- Links the piston of a valve's air cylinder to the valve's stem, and carries the striker that trips the position switches.
- Lengths count from the stem's end face towards the piston.
- Stem: 11.96 mm outside. Its socket is 7 mm wide and 11 mm deep, with a 2.98 mm cross hole 5 mm from the end for a 3 mm dowel.
- Striker: 4 mm body on an M3 thread 5 mm long. Its axis is at 3.5 mm, square to the stem's cross hole, and it seats 5 mm from the rod's axis.
- Seal: a 2 mm O-ring in the housing rubs the rod from 13.5 to 37.5 mm. The hole beside it is 12.5 mm.
- Piston: a 12 mm socket with its floor at 50.5 mm; an M5 screw reaches 9.5 mm into the rod.
- Force: 867 N pushing, 789 N pulling.
- The housing must slide off over the rod for service.
- 80,000 cycles in house air; 600 a year.

Since the housing comes off over the rod, nothing fixed may stand out from it. It is a plain 11.96 mm bar of 304L, turned and ground, and both striker and piston unscrew.

A 6.96 mm spigot, 10 mm long, enters the stem. The shoulder behind it takes the push, and the dowel only the pull. The weakest section is the spigot at its cross hole: 789 / (38 − 21) = 46 MPa.

The striker's M3 hole goes straight through. A flat 5 mm wide, cut 1 mm deep, gives its shoulder a square seat. The hole's axis is 10 mm from the stretch that the seal rubs, so the thread's edges don't reach the rubber during a stroke.

The piston end tapers by 0.4 mm over the last millimetre, so that it opens the O-ring without cutting it when the housing slides on. The M5 thread there is 11 mm deep, a little more than the screw needs.

The model, in build123d:

```python
"""Piston rod."""

from build123d import *

EDGE = 0.4
LEAD_IN = 1
PISTON_X = 102
PISTON_SOCKET = 4
TAPS = {3: (2.5, 7, 8.2), 4: (3.3, 8.5, 10), 5: (4.2, 6, 8)}  # thread: drill, depth of thread, depth of hole
STEM_D, PLAY = 12, 0.04
STEM_END = 55.5
SOCKET_D, SOCKET_L, DOWEL_D = 7, 10, 2.98  # a sunk 3 mm dowel is pressed through stem and rod
STRIKER_X = 59
STRIKER_D = 4
STRIKER_FOOT = 5
STRIKER_FLAT = STRIKER_D + 1
ROD_L, ROD_TAP = PISTON_X + PISTON_SOCKET - STEM_END, (4.2, 11, 13.5)
BASE = (Align.CENTER, Align.CENTER, Align.MIN)
CUT = Mode.SUBTRACT


def turned(*corners):
    """A solid of revolution about z, from (diameter, z) corners."""
    with BuildPart() as p:
        with BuildSketch(Plane.XZ):
            Polygon(*[(d / 2, z) for d, z in corners], align=None)
        revolve(axis=Axis.Z)
    return p.part


def tapped(d, sizes=None):
    """The room of a blind tapped hole under z = 0."""
    drill, thread, depth = sizes or TAPS[d]
    return turned((0, 0), (0, -depth - 0.18 * drill), (drill, -depth), (drill, -thread), (d, -thread), (d, 0))


d, spigot = STEM_D - PLAY, SOCKET_D - PLAY
with BuildPart() as p:
    add(turned((0, -SOCKET_L), (spigot - 2 * EDGE, -SOCKET_L), (spigot, EDGE - SOCKET_L), (spigot, 0), (d, 0),
               (d, ROD_L - LEAD_IN), (d - 2 * EDGE, ROD_L), (0, ROD_L)))
    with Locations((0, 0, ROD_L)):
        add(tapped(5, ROD_TAP), mode=CUT)
    with Locations(Plane.XZ), Locations((0, -SOCKET_L / 2)):
        Hole(DOWEL_D / 2)
    with Locations(Plane.YZ.offset(STRIKER_FOOT)), Locations((0, STRIKER_X - STEM_END)):
        Hole(3 / 2)
        Box(STEM_D, STRIKER_FLAT, STEM_D, align=BASE, mode=CUT)

result = p.part
```
